- Job: joins a shuttle's low chassis rail to the higher tail rail that passes over the rear axle. There is one on each side.
- Datum: middle of its footprint on the chassis rail's top, which is 40 mm wide and ends 20 mm behind the datum.
- Above: the tail rail's flat underside, 40 mm wide, at 210 mm. It starts 17 mm ahead of the datum and runs rearward.
- Inner side: a 5 mm gusset plate is welded flat against it.
- Outer side, left piece only: a 76 mm tall lug, centred at 122 mm, brings 4.3 kN fore and aft from the axle's torque rod.
- Outer side, right piece only: a lug 35 mm up brings 4 kN sideways from the axle's lateral rod.
- Worst load: the rear suspension pushes the tail rail up with 9 kN, 180 mm behind the datum.
- Outdoors, with road spray.
- 200 a year.

The 9 kN at 180 mm puts 1.62 kN m into this short post, so bending sets the section. A 40 x 40 x 4 mm S355 tube has a section modulus of about 6,300 mm³ and sees 257 MPa. The torque rod and the direct pull would bring the tube alone to about 355 MPa, its yield. The gusset, welded flat beside it over the full height, takes about a quarter of the bending, which leaves some 260 MPa. On the right, the lateral rod adds only about 22 MPa.

The 40 mm width matches both rails, so the side walls line up and the gusset lies flat across all three.

It is sawn square to 210 mm and welded at both ends, then powder coated with the frame. One 5 mm hole, 180 mm above the chassis rail, goes through the outer side wall only, on its middle line, where bending stress is lowest. It vents the tube during welding. At mid length it would fail on the left piece: the lug is welded on before the tail rail and would cover it, so the last weld would close a tube without a vent. At 180 mm it sits 20 mm above the lug's upper edge. Left open, it would let in road spray, and water could stand about 175 mm deep on bare steel. So on both pieces a push-in rubber plug closes it after coating, once the tube is dry inside.

CAD program (build123d, mm):

```python
"""Riser, drawn lying along x about its middle: its foot on the chassis rail is at x = -105, +x is up and +y is the outer side."""

import math
from math import atan, atan2, cos, degrees, radians, sin, tan
from build123d import *

WHEELBASE = 2560
TYRE_R = 269
CABIN_Y = 1375                       # the benches face each other about this line
SIDES = (1, -1)                      # left, right
MUDGUARDS = ((446, 720, 355, 8, 104), (556, 700, 305, 110, 95))       # front, rear: from x, to x, radius, sweep forward and back
MUDGUARD_T = 3
MUDGUARD_SCREWS = (570, 603)
LINER_STAYS, LINER_STAY_SCREWS = ((94,), (-104, 60)), (580, 650)      # degrees back from a liner's crown; x of the screws there
ARCH_X = 612
ARCH_Z = 830
TUMBLEHOME = 6
ARCH_TUBE = (30, 60, 3.5)            # steel tube inside each arch
LEG_FOOT_T, LEG_SEAT_T, LEG_BOLT_X = 12, 30, 15      # tapped plate on each end, the block that it stands on, their screws
DECK_SCREWS = (-300, -100, 100, 300)
BULKHEAD_SCREWS = (285, 345)
MOUNT_RUBBER = 3
WING_PLATE_X = 734
STEP_BAR = (30, 10)
RAIL_X = 200
RAIL_TOP = 230
RAIL_FRONT = -365
RAIL_REAR = 2420
TUBE = 40                                          # square tube of cross members, posts and beams
CROSS_YS, CROSS_HALF = (880, 1210, 1540, 1870), 665
FLOOR_ENDS = (790, 2010)
FLOOR_SCREW_XS = (-570, -300, 300, 570)
BEAM_Z, REAR_BEAM_Y = 650, 2580                    # top beams: dampers, decks and arches hang on them
TOWER_Y = 180                                      # front posts, before and behind the axle
TAIL_RAIL_Z, TAIL_RAIL_END = 470, 2897
ARCH_PLATE_T = 8
RIVET_NUTS = {6: (9, 5, 13), 8: (11, 6, 16)}       # thread: hole, where the thread begins, length
CRUSH_TUBE = (18, 3.5)                             # welded in where a bolt passes through a tube
NOSE_TRAY_SCREW_X = 160
TAIL_TRAY_SCREW_YS, EARTH_Y = (2405, 2540, 2620, 2845), 2878
SHELF_BAR_YS = (-200, 312)
SHELF_SCREW_YS = (64, 296)
KINGPIN_X, KINGPIN_LEAN, CASTER = 545, 8, 4
BOSS_D = 46
BUSH_FLANGE = 3
BAR, EYE_L, EYE_PLAY = 30, 33.3, 0.35              # square bar of uprights and eyes
PIVOT_BUSH_D = 22
UPRIGHT_PIVOTS = (-92, 120)
INNER_PIVOT_X, LEG = 258, 25
DAMPER_FOOT_X = 440
RACK_FOOT_X = 130
ARM_X = 450
ARM_PIVOT_Y = 1930
ARM_EYE, ARM_BUSH_D = 50, 36
BENCH_GAP = 515                                    # from the cabin's middle
SEAT_Z = 533
SEAT_TUBE = 25
SEAT_FOOT_T = 8
SEAT_BEAM_YS, SEAT_HALF, SEAT_BOLT_Y = (35, 387), 462, 68
BELT_TUBE = (60, TUBE, 5)                          # rear beam, its legs and the backrest posts hold two people of 100 kg at 10 g
ANCHOR_T = 12
BACK_LEAN, BACK_START = 16, 128                    # the backrest begins so far up its posts
BACK_SCREWS, BACK_POST_L = (80, 320), BACK_START + 380
BELT_XS, BUCKLE_XS = (-55, 55), (-405, 405)
BATTERY = (264, 183, 250)
BATTERY_PLAY = 6
HANGING = (Align.CENTER, Align.CENTER, Align.MAX)
X, Y, Z = Vector(1, 0, 0), Vector(0, 1, 0), Vector(0, 0, 1)


def at(origin, z=Z, x=None):
    """A place: its origin, and where the piece's z and x point."""
    z = Vector(z).normalized()
    x = Vector(x) if x is not None else (Y if abs(z.X) > 0.9 else X)
    return Plane(Vector(origin), x_dir=x - z * x.dot(z), z_dir=z).location


def axis_of(place, local=Z):
    return (place * Pos(local)).position - place.position


MUDGUARD_Z = BEAM_Z - TUBE / 2 - MOUNT_RUBBER      # it hangs under the top beam on rubber washers


def liner_place(index, angle=0, x=0):
    """On the outside of a liner, so many degrees back from its crown, with z outward."""
    radius = MUDGUARDS[index][2] + MUDGUARD_T
    centre = (x, (0, REAR_BEAM_Y)[index] + (math.copysign(TUBE / 2, angle) if angle else 0), MUDGUARD_Z - radius)
    return Pos(centre) * Rot(-angle, 0, 0) * Pos(0, 0, radius)


KNUCKLE = Pos(KINGPIN_X, 0, TYRE_R) * Rot(-CASTER, 0, 0)           # x along the stub axle
UPRIGHT_LEAN = atan(tan(radians(KINGPIN_LEAN)) / cos(radians(CASTER)))
UPRIGHT_UP = Vector(-sin(UPRIGHT_LEAN), 0, cos(UPRIGHT_LEAN))
UPRIGHT_MID = KNUCKLE.position - Y.cross(UPRIGHT_UP) * (BOSS_D + BAR) / 2
LOWER_PIVOT, UPPER_PIVOT = (UPRIGHT_MID + UPRIGHT_UP * up for up in UPRIGHT_PIVOTS)
OUTER_EYE_Y = BAR / 2 + BUSH_FLANGE + EYE_PLAY + EYE_L / 2
BATTERY_TIE = (16, 10)
BATTERY_STAY = (25, 10)
BATTERY_PITCH = BATTERY[0] + BATTERY_PLAY + BATTERY_TIE[0]


def leg_angle(pivot):
    return degrees(atan2(TOWER_Y - OUTER_EYE_Y, pivot.X - INNER_PIVOT_X - BAR))


def tie_length(pivot, x):
    """Between the legs of a wishbone."""
    angle = radians(leg_angle(pivot))
    return 2 * (TOWER_Y - (x - INNER_PIVOT_X - BAR / 2) * tan(angle) - LEG / 2 / cos(angle))


UPPER_TIE_X = 454
BEAM_HALF = ARCH_X + (ARCH_Z - BEAM_Z) * tan(radians(TUMBLEHOME)) - ARCH_PLATE_T / cos(radians(TUMBLEHOME))
NUT_HOLE = RIVET_NUTS[6][0]
RAIL_MID, TAIL_RAIL_MID = (RAIL_FRONT + RAIL_REAR) / 2, (RAIL_REAR - TUBE + 3 + TAIL_RAIL_END) / 2
SQUARE, HEAVY_SQUARE, SMALL_SQUARE = (TUBE, TUBE, 2), (TUBE, TUBE, 3), (LEG, LEG, 3)
SHELF_BAR_MID, RAIL_SIDE = sum(SHELF_BAR_YS) / 2, RAIL_X + TUBE / 2
OUTRIGGERS = {"Bulkhead outrigger": (RAIL_SIDE, 365, BULKHEAD_SCREWS), "Liner bar": (560, WING_PLATE_X, LINER_STAY_SCREWS), "Tail stay": (RAIL_SIDE, 665, LINER_STAY_SCREWS)}      # from x, to x, screws
WING_STAYS = {"Front wing stay": (CROSS_YS[0] - TUBE / 2, liner_place(0, LINER_STAYS[0][0]) * Pos(0, 0, LEG)),      # from y, to the back of a liner bar
              "Rear wing stay": (CROSS_YS[-1] + TUBE / 2, liner_place(1, LINER_STAYS[1][0]) * Pos(0, 0, LEG))}


def wing_stay(name):
    start, bar = WING_STAYS[name]
    slope = axis_of(bar).Z / abs(axis_of(bar).Y)
    return SMALL_SQUARE, abs(bar.position.Y - start) + (RAIL_TOP + LEG / 2 - bar.position.Z) * slope, (0, degrees(atan(slope))), [(0, -Y, 5, "wall")]


SAWN = {    # section, length, mitres, holes
    "Main rail": ((TUBE, 80, 4), RAIL_REAR - RAIL_FRONT, (0, 0), [(CABIN_Y + way * (BENCH_GAP + SEAT_BOLT_Y) - RAIL_MID, Z, RIVET_NUTS[8][0], "wall") for way in SIDES]),
    "Cross member": (HEAVY_SQUARE, 2 * CROSS_HALF, (0, 0), [(x, Z, NUT_HOLE, "wall") for x in FLOOR_SCREW_XS]),
    "Sill rail": ((60, 30, 2), CROSS_YS[-1] - CROSS_YS[0] + 140, (0, 0), []),
    "Step bar": ((*STEP_BAR, 0), CROSS_YS[-1] - CROSS_YS[0] + 140, (0, 0), []),
    "Floor edge bar": (SMALL_SQUARE, CROSS_YS[1] - CROSS_YS[0] - TUBE, (0, 0), [(0, -Z, 5, "wall")]),
    "Front floor bracket": (SMALL_SQUARE, CROSS_YS[0] - TUBE / 2 - FLOOR_ENDS[0] - 5, (0, 0), []),
    "Rear floor bracket": (SMALL_SQUARE, FLOOR_ENDS[1] - CROSS_YS[-1] - TUBE / 2 - 5, (0, 0), []),
    **{name: wing_stay(name) for name in WING_STAYS},
    **{name: (SMALL_SQUARE, x1 - x0, (0, 0), [(x - (x0 + x1) / 2, Z, NUT_HOLE, "wall") for x in screws]) for name, (x0, x1, screws) in OUTRIGGERS.items()},
    "Shelf bar": (SMALL_SQUARE, SHELF_BAR_YS[1] - SHELF_BAR_YS[0], (0, 0), [(y - SHELF_BAR_MID, Z, NUT_HOLE, "wall") for y in SHELF_SCREW_YS]),
    "Bumper beam": (SQUARE, 560, (0, 0), []),
    "Rack member": (HEAVY_SQUARE, 2 * RAIL_X + 20, (0, 0), [(side * RACK_FOOT_X, Z, CRUSH_TUBE[0], "clear") for side in SIDES]),
    "Tray bearer": (SMALL_SQUARE, 2 * RAIL_X - TUBE, (0, 0), [(side * NOSE_TRAY_SCREW_X, Z, NUT_HOLE, "wall") for side in SIDES]),
    "Front post": (HEAVY_SQUARE, BEAM_Z - 1.5 * TUBE - RAIL_TOP, (0, 0), [(120, Y, 5, "wall")]),
    "Tower cap": (HEAVY_SQUARE, 2 * TOWER_Y + TUBE + 20, (0, 0), []),
    "Top beam": (HEAVY_SQUARE, 2 * BEAM_HALF, (TUMBLEHOME, -TUMBLEHOME), [*((x, Y, NUT_HOLE, "wall") for x in DECK_SCREWS), *((side * x, -Y, NUT_HOLE, "wall") for side in SIDES for x in MUDGUARD_SCREWS)]),
    "Riser": ((TUBE, TUBE, 4), TAIL_RAIL_Z - 30 - RAIL_TOP, (0, 0), [(75, Y, 5, "wall")]),      # the vent is 20 above the torque rod's lug, and is plugged after coating
    "Tail rail": ((TUBE, 60, 3), 2 * (TAIL_RAIL_END - TAIL_RAIL_MID), (0, 0), [(y - TAIL_RAIL_MID, Z, NUT_HOLE, "wall") for y in (*TAIL_TRAY_SCREW_YS, EARTH_Y)]),
    "Rear post": (HEAVY_SQUARE, BEAM_Z - 1.5 * TUBE - TAIL_RAIL_Z - 30, (0, 0), [(0, Y, 5, "wall")]),
    "Beam doubler": (HEAVY_SQUARE, 2 * (ARM_X - 85), (0, 0), []),
    "Leg foot": ((ARCH_TUBE[0], LEG_FOOT_T, 0), ARCH_TUBE[1], (0, 0), [(side * LEG_BOLT_X, Z, 10, "tap") for side in SIDES]),
    "Leg seat": ((TUBE, LEG_SEAT_T, 0), ARCH_TUBE[1], (0, 0), [(side * LEG_BOLT_X, Z, 11, "clear") for side in SIDES]),
    "Battery tie": ((*BATTERY_TIE, 0), BATTERY[1] + BATTERY_PLAY, (0, 0), [(0, Z, 8, "tap")]),
    "Battery clamp": ((*BATTERY_STAY, 0), 2 * BATTERY_PITCH + 120, (0, 0), [(side * BATTERY_PITCH / 2, Z, 9, "clear") for side in SIDES]),
    "Inner eye": ((BAR, BAR, 0), EYE_L, (0, 0), [(EYE_L / 2, X, PIVOT_BUSH_D, "ream"), (0, Z, 6, "nipple")]),
    "Outer eye": ((BAR, BAR, 0), EYE_L, (0, 0), [(EYE_L / 2, X, 12.3, "clear")]),
    "Lower leg": (SMALL_SQUARE, (TOWER_Y - OUTER_EYE_Y) / sin(radians(leg_angle(LOWER_PIVOT))), (leg_angle(LOWER_PIVOT),) * 2, [(0, Z, 5, "clear")]),
    "Upper leg": (SMALL_SQUARE, (TOWER_Y - OUTER_EYE_Y) / sin(radians(leg_angle(UPPER_PIVOT))), (leg_angle(UPPER_PIVOT),) * 2, [(0, Z, 5, "clear")]),
    "Lower tie": (SMALL_SQUARE, tie_length(LOWER_PIVOT, DAMPER_FOOT_X), (leg_angle(LOWER_PIVOT), -leg_angle(LOWER_PIVOT)), [(0, Z, 5, "clear")]),
    "Upper tie": (SMALL_SQUARE, tie_length(UPPER_PIVOT, UPPER_TIE_X), (leg_angle(UPPER_PIVOT), -leg_angle(UPPER_PIVOT)), [(0, Z, 5, "clear")]),
    "Upright": ((BAR, BAR, 0), UPRIGHT_PIVOTS[1] - UPRIGHT_PIVOTS[0] + 40, (0, 0),
                [(up - sum(UPRIGHT_PIVOTS) / 2, *hole) for hole in ((Z, PIVOT_BUSH_D, "ream"), (Y, 6, "nipple")) for up in UPRIGHT_PIVOTS]),
    "Trailing arm": ((BAR, TUBE, 3), WHEELBASE - ARM_PIVOT_Y - ARM_EYE, (0, 0), [(0, -Z, 5, "wall")]),
    "Arm eye": ((ARM_EYE, ARM_EYE, 0), BAR, (0, 0), [(BAR / 2, X, ARM_BUSH_D, "ream")]),
    "Seat foot": ((TUBE, SEAT_FOOT_T, 0), 70, (0, 0), [(18, Z, 9, "clear")]),
    "Seat leg": (SMALL_SQUARE, SEAT_Z - SEAT_TUBE - RAIL_TOP - SEAT_FOOT_T, (0, 0), [(0, Y, 5, "wall")]),
    "Seat front beam": (SMALL_SQUARE, 2 * SEAT_HALF, (0, 0), []),
    "Seat rear leg": (BELT_TUBE, SEAT_Z - TUBE - RAIL_TOP - 2 * ANCHOR_T, (0, 0), [(0, Y, 5, "wall")]),
    "Seat rear beam": (BELT_TUBE, 2 * SEAT_HALF, (0, 0), [(x, Z, CRUSH_TUBE[0], "clear") for x in BELT_XS + BUCKLE_XS]),
    "Seat side bar": (SMALL_SQUARE, SEAT_BEAM_YS[1] - SEAT_BEAM_YS[0] - (SEAT_TUBE + BELT_TUBE[0]) / 2, (0, 0), [(x, Z, NUT_HOLE, "wall") for x in (-120, 120)]),
    "Backrest post": (BELT_TUBE, BACK_POST_L, (BACK_LEAN, 0), [(BACK_START + up - BACK_POST_L / 2, -Y, NUT_HOLE, "wall") for up in BACK_SCREWS])}


def sawn_holes(name):
    """(mouth, direction out of the piece, diameter, depth, kind) of each hole."""
    (width, height, wall), length, _, holes = SAWN[name]
    for x, face, d, kind in holes:
        through = abs(face.dot(Vector(length, width, height)))
        yield Vector(x, face.Y * width / 2, face.Z * height / 2), face, d, {"wall": wall + 1, "nipple": through / 3}.get(kind, through + 1), kind


name = "Riser"

(width, height, wall), length, mitres, _ = SAWN[name]
with BuildPart() as part:
    with BuildSketch(Plane.YZ):
        if wall:
            RectangleRounded(width, height, wall)
            Rectangle(width - 2 * wall, height - 2 * wall, mode=Mode.SUBTRACT)
        else:
            Rectangle(width, height)
    extrude(amount=length / 2 + width, both=True)
    for end, mitre in zip((-1, 1), mitres):
        split(bisect_by=Plane((end * length / 2, 0, 0), z_dir=Vector(1, -tan(radians(mitre)), 0) * -end))
    for mouth, face, d, depth, _ in sawn_holes(name):
        with Locations(at(mouth, face)):
            Cylinder(d / 2, depth, align=HANGING, mode=Mode.SUBTRACT)

result = part.part
```
